This arbor starts the gear train of a hardness tester's dial: a rack turns it once for 9.42 mm of stroke, and it carries the first wheel. All distances run rearward from the front plate's rear face: the wheel, with a 2.5 mm bore 4.5 mm long, has its rear end at 5.5 mm; a 4.5 mm pocket in the bridge runs from 10 to 23.9 mm; and the rack's centre is at 20.8 mm, its teeth module 0.3, 20° and up to 4.3 mm wide, with the pitch line 1.62 mm from the arbor's axis. Pivot holes of 1.6 mm lie in the 3 mm front plate and in the pocket's floor, and 0.2 mm of end float is wanted; the rack presses with less than 1 N, the dial is closed, and yearly demand is 1,000.

A stroke of 9.42 mm per turn at module 0.3 means 9.42 / (π × 0.3) = 10 leaves. So few leaves would be undercut at 20°, so they are shifted outward by 0.4 module, which almost avoids it and gives the 1.62 mm to the rack's pitch line.

The leaves are 6 mm long and cover the 4.3 mm rack wherever the end float puts them. In front of them is a neck 5 mm long and 2.4 mm thick, just under the 2.49 mm root, where the hob runs out before it reaches the 4 mm shank. The leaves' tips, 3.84 mm across, and the shank both turn freely in the 4.5 mm pocket.

The shank ends in a shoulder at 5.5 mm, which sets the wheel's place. The wheel is pressed on a 2.52 mm seat. The pivots are 1.56 mm thick, for little friction, and 23.7 mm lies between their shoulders. Stainless steel keeps them free of rust; they are turned from a collet and polished.

CAD program (FreeCAD, mm):

```python
"""Rack pinion. The plunger's rack turns it; the neck lets the hob run out.

z points forward, and the front plate's rear face is at z = 4."""

from math import acos, cos, degrees, pi, radians, sin, tan

import FreeCAD as App
import Part
from FreeCAD import Vector

RUN = 0.04
PRESS = 0.02
FLOAT = 0.2
BREAK = 0.5
FACE_Y = -73
TURN_LIFT = 0.2  # of the spindle, for one turn of the pointer: a hundred points of 0.002, ISO 6508
DIAL_MODULE = 0.3
LEAVES = 10
WHEEL_TEETH = 94
LEAF_SHIFT = 0.4
DIAL_BACKLASH = 0.015
PINION_LEAD = pi * DIAL_MODULE * LEAVES
GAUGE_SHORT = 14
GAUGE_RATIO = PINION_LEAD * LEAVES / WHEEL_TEETH / TURN_LIFT
GAUGE_LONG = GAUGE_SHORT * GAUGE_RATIO
PLUNGER_Y = GAUGE_SHORT - GAUGE_LONG
CASE_FLOOR = 7
MOVEMENT_T = 3
PIVOT_D = 1.6
PIVOT_L = 2.5
ARBOR_D = 4
ARBOR_SEAT_D = 2.5
ARBOR_EDGE = 0.1
DIAL_WHEEL_H = -1.5
LEAF_L = 6
LEAF_NECK = (2.4, 5)
PRESSURE_ANGLE = 20


def polar(r, angle, z=0):
    return Vector(r * cos(radians(angle)), r * sin(radians(angle)), z)


PLUNGER_H = FACE_Y - PLUNGER_Y
TRAIN_FRONT = CASE_FLOOR - MOVEMENT_T
ARBOR_FRONT = TRAIN_FRONT - FLOAT / 2
LEAF_BACK = PLUNGER_H - LEAF_L / 2


def turn(corners):
    """Revolves a half section of (radius, z) about z."""
    points = [Vector(r, 0, z) for r, z in corners]
    face = Part.Face(Part.makePolygon(points + points[:1]))
    return face.revolve(Vector(0, 0, 0), Vector(0, 0, 1), 360)


def turn_steps(*steps, z=0, bore=0, edge=BREAK):
    """A turned body of (diameter, length) steps from z upward, with its outer corners chamfered."""
    corners = [(bore / 2, z)]
    for k, (d, length) in enumerate(steps):
        below, above = steps[k - 1][0] if k else bore, steps[k + 1][0] if k + 1 < len(steps) else bore
        first, last = min(edge, (d - below) / 5), min(edge, (d - above) / 5)
        corners += [(d / 2 - first, z), (d / 2, z + first)] if first > 0 else [(d / 2, z)]
        z += length
        corners += [(d / 2, z - last), (d / 2 - last, z)] if last > 0 else [(d / 2, z)]
    return turn([*corners, (bore / 2, z)])


def gear_outline(module, teeth, backlash, z, shift=0):
    """Involute teeth, one of them on +x; under the base circle the flanks are radial."""
    pitch, slope = module * teeth / 2, radians(PRESSURE_ANGLE)
    base, root, tip = pitch * cos(slope), pitch + (shift - 1.25) * module, pitch + (shift + 1) * module
    thick, foot = module * (pi / 2 + 2 * shift * tan(slope)) - backlash, max(base, root)

    def half_tooth(r):
        roll = acos(base / max(r, base))
        return degrees(thick / (2 * pitch) + tan(slope) - slope - tan(roll) + roll)

    middle = (foot + tip) / 2
    edges = []
    for k in range(teeth):
        axis = k * 360 / teeth

        def point(r, side):
            return polar(r, axis + side * half_tooth(r), z)

        if root < base:
            edges.append(Part.LineSegment(point(root, -1), point(base, -1)).toShape())
        edges.append(Part.Arc(point(foot, -1), point(middle, -1), point(tip, -1)).toShape())
        edges.append(Part.Arc(point(tip, -1), polar(tip, axis, z), point(tip, 1)).toShape())
        edges.append(Part.Arc(point(tip, 1), point(middle, 1), point(foot, 1)).toShape())
        if root < base:
            edges.append(Part.LineSegment(point(base, 1), point(root, 1)).toShape())
        gap_end = polar(root, axis + 360 / teeth - half_tooth(root), z)
        edges.append(Part.Arc(point(root, 1), polar(root, axis + 180 / teeth, z), gap_end).toShape())
    return Part.Face(Part.Wire(edges))


def wheel_seat(start):
    """The steps of an arbor from that height on: a shank, and the seat of its wheel."""
    return (ARBOR_D, DIAL_WHEEL_H - start), (ARBOR_SEAT_D + PRESS, ARBOR_FRONT - DIAL_WHEEL_H)


def leaves(start, length):
    return gear_outline(DIAL_MODULE, LEAVES, DIAL_BACKLASH, start, LEAF_SHIFT).extrude(Vector(0, 0, length))


pivot, neck = (PIVOT_D - RUN, PIVOT_L), (LEAF_NECK[0], LEAF_L + LEAF_NECK[1])
pinion = turn_steps(pivot, neck, *wheel_seat(LEAF_BACK + neck[1]), pivot, z=LEAF_BACK - PIVOT_L, edge=ARBOR_EDGE)
pinion = pinion.fuse(leaves(LEAF_BACK, LEAF_L)).removeSplitter()

result = pinion
Part.show(result)
```
